Sensor leads enter a winch housing through a hole in metal. This part keeps its edges off them.

- The hole is 14 mm in diameter through an 18 mm aluminium flange. A 6 mm steel plate lies on top, with a 14.5 mm hole on the same axis.
- Four leads pass, three of 2 mm and one of 3 mm. They are threaded through one after another with their plugs on; the largest plug is flat, 8 x 5 mm.
- Both outer mouths must be covered, and the part must not work loose.
- There is free space for a few millimetres above and below.
- Indoors, no load but the leads' own pull. Two a year.

For two pieces a year I turn a plain sleeve from PA6 rod and drill it. Nylon is tough and won't cut a lead's jacket.

Flange and plate are 24 mm thick together. At 26 mm the sleeve stands out by 1 mm at each end, so the leads bend over nylon and never over a metal edge.

The outside is 13.9 mm, a slip fit in the 14 mm hole with a thin film of glue to hold it. The bore is 11.5 mm. A flat plug pushed to one side leaves nearly 5 mm beside it, enough for the leads that are already in. The wall is 1.2 mm thick. All four rims have a 0.3 mm chamfer, which takes off the sharp corner on the inside and helps it enter on the outside.

The model, in FreeCAD:

```python
"""Lead liner."""

import FreeCAD as App
import Part
from FreeCAD import Vector

LEAD_IN = 0.3  # chamfer on all four rims
MOUNT_T = 6
LEAD_PORT = 14
FLANGE_T = 18
LEAD_LINER = (LEAD_PORT - 0.1, 11.5, FLANGE_T + MOUNT_T + 2)


def sleeve(outside, bore, length, edge=0.5):
    r, R = bore / 2, outside / 2
    ring = Part.makeCylinder(R, length).cut(Part.makeCylinder(r, length))
    rims = [e for e in ring.Edges if isinstance(e.Curve, Part.Circle)]
    return ring.makeChamfer(edge, rims)


result = sleeve(*LEAD_LINER, LEAD_IN)
Part.show(result)
```
